Across a walkway on a mining machine hangs a screen against splashing slurry, and people walk through it several times a shift. It is made up of five of these pieces side by side. They hang on the face of a steel bar that has M8 threads in pairs, 160 mm apart, and the pairs repeat every 250 mm. The threads lie 1160 mm above the deck and 46 mm below the bar's top edge. The screen should cover the height from a worker's knee to his chest, and stay at least 150 mm off the deck so that the floor can be hosed down. The site is wet and gritty. With four machines a year, 20 are needed.

People push through with their hands full, so the piece must give way and fall back by its own weight. Natural rubber 6 mm thick does that, and a torn strip can be changed alone.

The strip is 248 mm wide on a 250 mm pitch. That leaves 2 mm between neighbours, enough for each to swing freely without opening a real gap. It is 1960 mm long, of which 1940 hang below the screws. On the raised bar these lie 2120 mm above the deck, so the lower edge ends 180 mm above it.

The length comes from the headroom. With its threads at 1160 mm, a strip of 1000 mm would do, but nobody could walk through upright: the steel bar ends 20 mm below its threads, only 1140 mm above the deck, and meets people at the chest. The bar's designer is therefore asked to raise it by 960 mm, which gives 2100 mm of headroom, and the strip is longer by as much. On the bar as it stands, 780 mm of this strip would trail on the deck and trip people, so the bar must go up before any strip is cut. Whether the machine's crane swings clear of the higher bar has to be checked first. At this length the rubber also hides anyone coming the other way, so people must push through slowly.

Two 9 mm holes, 160 mm apart, take the M8 screws with some room. They sit 20 mm below the top edge, so the rubber there is backed by the bar.

The corners have a radius of 4 mm. At 20 a year no cutting die pays, and the outline is profile-cut from sheet.

The part in CadQuery (millimetres):

```python
"""Curtain strip, drawn flat: the origin is midway between the screw holes, and Y points up."""

import cadquery as cq

STRIP = (248, 1960, 6)  # for a bar with 2100 of headroom
STRIP_SCREW_X = (-80, 80)


def make_curtain_strip():
    return (
        cq.Workplane("XY")
        .box(*STRIP)
        .edges("|Z")
        .fillet(4)
        .translate((0, 20 - STRIP[1] / 2, 0))
        .faces(">Z")
        .workplane(origin=(0, 0, 0))
        .pushPoints([(x, 0) for x in STRIP_SCREW_X])
        .hole(9)
    )


result = make_curtain_strip()
```
